Job: the elbow pivot of a palletizing robot, which also carries a levelling crank on each end. All positions count from the robot's middle plane and are the same on both sides.

The upper arm's tapered roller bearings, bore 70, are centred at 67. Locking assemblies 70 × 110 × 28, in the fork's bushes, grip the shaft from 120 to 148. The cranks' bearings, bore 70, lie from 339 to 383; a plate on each shaft end must clamp their inner rings against a spacer.

Static loads are up to 53 kN from the upper arm, when it is raised and nearly in line with the lower arm, and, with the arm leaning back, up to 7.5 kN from each crank. Allow double for starts and stops. The shaft itself stands still in the fork. We build 40 robots a year.

Every seat has the same 70 bore, so a plain ground bar will do, with no steps. I saw it from hardened shafting and grind it 0.05 under size, so that it slides through bushes and bearings before the locking assemblies grip it.

Between bearing and lock the arm bends it with 26.5 kN × 67 mm = 1.78 kN m. On a section modulus of 33,600 mm³ that is 53 MPa. Each crank overhangs the lock by 213 mm: 7.5 kN × 213 = 1.6 kN m, or 48 MPa. Doubled, and added as if both peaks came at once, they make about 200 MPa, which is modest for shaft steel.

The length is 765, so each end stops 0.5 short of the crank bearing's outer face. The end plate then bears on the inner ring and not on the shaft. Three M8 threads, 18 deep on a 40 circle, hold each plate. Small 0.4 chamfers lead the shaft in, and it is blackened against rust.

The part in CadQuery (millimetres):

```python
"""Elbow shaft."""

import cadquery as cq

CRANK_MID, HOST = 366, 64                 # middle of a crank; thickness of every boss that holds a rod pin
EYE_LIP = 5
UNIT_WIDTH = 44                           # of the double-row bearings
SLIDING = 0.05
PITCH = {4: 0.7, 5: 0.8, 6: 1, 8: 1.25, 10: 1.5, 12: 1.75, 16: 2, 20: 2.5}
ELBOW_PIVOT_SHAFT = 70


def far(z):
    """The face at -z, seen from that side: its y runs downward."""
    return cq.Plane(origin=(0, 0, -z), xDir=(1, 0, 0), normal=(0, 0, -1))


def near(z):
    return cq.Plane(origin=(0, 0, z), xDir=(1, 0, 0), normal=(0, 0, 1))


def pilot_size(size):
    return round(size - PITCH[size] + 1e-3, 1)


def hole_cutter(size, depth):
    r, core, pilot = size / 2, pilot_size(size) / 2, depth + 2 * PITCH[size]
    return (
        cq.Workplane("XZ")
        .polyline([(0, 0), (r, 0), (r, -depth), (core, -depth), (core, -pilot), (0, -pilot - 0.6 * core)])
        .close()
        .revolve(360, (0, 0), (0, 1))
        .val()
    )


GROUND_LEAD = 0.4
CRANK_SEAT = CRANK_MID - HOST // 2 + EYE_LIP              # inner face of a crank's bearing, from the middle of the robot
SHORT = 0.5
ELBOW_SHAFT_HALF = CRANK_SEAT + UNIT_WIDTH - SHORT
ELBOW_END_CIRCLE = 40

piece = (
    cq.Workplane("XY")
    .circle((ELBOW_PIVOT_SHAFT - SLIDING) / 2)
    .extrude(ELBOW_SHAFT_HALF, both=True)
    .faces("<Z or >Z")
    .edges()
    .chamfer(GROUND_LEAD)
)

cutter = hole_cutter(8, 18)
for plane in (near(ELBOW_SHAFT_HALF), far(ELBOW_SHAFT_HALF)):
    screws = (
        cq.Workplane(plane)
        .polarArray(ELBOW_END_CIRCLE / 2, 90, 360, 3)
        .eachpoint(lambda loc: cutter.moved(loc), useLocalCoordinates=True)
    )
    piece = piece.cut(screws)

result = piece
```
